- One side of the mast above a measuring machine's carriage; the left one also carries a glass scale. One item serves both sides.
- Datum: plane of the carriage's seat, x away from the ram, y rearward from mid-depth, z up (mm).
- Seat: z −20 to 106, M6 screws at y −38 and −4, z 15 and 77.
- Scale: 12 wide, 644 long, in the seat's plane at y −20, z 114 to 758.
- Mast head: underside at z 766, M6 screws at y ±35. It presses each post down with about 310 N.
- Rear web: plane y 50, M5 screws from z 145 to 725, every 145.
- Cover's inner face: x 25, fixings at y 20, z 185 and 685.
- Cable bracket, right post's outer face: M4 at y −40 and −8, z 451.
- A key must reach belt screws at y 13.5 and 36.5, z 353.5 and 378.5.
- 600 a year.

The scale and the carriage's seat share one plane, so one flat face over the full 766 mm is what matters. Extruded bar isn't straight enough for that. 6061 bar is sawn to length and milled on both sides, down to 13 mm.

The section is 100 × 13 mm. The load of 310 N is slight; the screws set the thickness. M6 threads in the upper end keep 3.5 mm of metal on each side, and M5 threads in the rear edge keep 4 mm. The rear web, once screwed on, ties the posts into a channel, so 13 mm needn't resist sideways bending alone.

All other holes go straight through, so the same post fits left or right. Four of them, 9 mm wide, let a key reach the belt's clamp. The post leaves 12 mm to the cover for short standoffs.

The model, in CadQuery:

```python
"""Tower post. Milled flat on both sides: the face that bears on the carriage also carries the Z scale.
Here x = 0 lies at mid-thickness, and x points right: the carriage's seat is at x = 6.5 on the left post, and at x = -6.5 on the right one."""

import math
import cadquery as cq

SIDES = (-1, 1)
RAM_TOP = 751
PLATE_T = 12
WALL_BACK_SEAT = -74
POST_W, POST_SPAN, POST_LOW, HEAD_Z = 13, (-130, -30), 335, 1101
WEB_T = 4
WEB_LOW = 445
LOOP_ARM_SPAN = (772, 812)
SPACER_L = 62
BELT_PLANE = 43
CLAMP_AT = 60
RAM_CAP_T = 20
PITCH = {5: 0.8, 6: 1}
CLEAR = {6: 6.6, 8: 9}
DRILL_POINT = 1 / math.tan(math.radians(59))

POST_L = POST_SPAN[1] - POST_SPAN[0]
POST_H = HEAD_Z - POST_LOW
Z_BELT_Y = WALL_BACK_SEAT + SPACER_L - BELT_PLANE

# (y, z) on the machine
POST_SCREWS = [(y, z) for y in (-118, -84) for z in (350, 412)]
LOOP_ARM_SCREWS = [(y, LOOP_ARM_SPAN[0] + 14) for y in (-120, -88)]
TOWER_POSTS = [(-60, z) for z in (520, 1020)]
CLAMP_SCREWS = [(Z_BELT_Y + e * 11.5, RAM_TOP + RAM_CAP_T / 2 - CLAMP_AT - s * 12.5) for s in SIDES for e in SIDES]


def holes(points, d):
    """Holes through the post's thickness."""
    own = [(y - sum(POST_SPAN) / 2, z - POST_LOW) for y, z in points]
    return cq.Workplane("YZ").pushPoints(own).circle(d / 2).extrude(POST_W, both=True)


def tapped(face, points, m, bite):
    """Blind threads that end in the drill's point."""
    depth = math.ceil(bite + 2 * PITCH[m])
    r = round(m - PITCH[m] + 0.01, 1) / 2
    end = depth + 2 * PITCH[m]
    thread = (
        cq.Workplane("XZ")
        .polyline([(0, 0), (m / 2, 0), (m / 2, -depth), (r, -depth), (r, -end), (0, -end - DRILL_POINT * r)])
        .close()
        .revolve(360, (0, 0), (0, 1))
        .val()
    )
    return face.pushPoints(points).eachpoint(lambda loc: thread.moved(loc), useLocalCoordinates=True)


head = cq.Workplane("XY", origin=(0, 0, POST_H))
back = cq.Workplane("ZX", origin=(0, POST_L / 2, 0))

result = (
    cq.Workplane("XY")
    .box(POST_W, POST_L, POST_H, centered=(True, True, False))
    .cut(holes(POST_SCREWS, CLEAR[6]))
    .cut(tapped(head, [(0, y - sum(POST_SPAN) / 2) for y in (-115, -45)], 6, 25 - PLATE_T))
    .cut(tapped(back, [(z - POST_LOW, 0) for z in range(WEB_LOW + 35, HEAD_Z, 145)], 5, 16 - WEB_T))
    .cut(holes(TOWER_POSTS + LOOP_ARM_SCREWS, 4))
    .cut(holes(CLAMP_SCREWS, CLEAR[8]))  # for the belt clamp's key
)
```
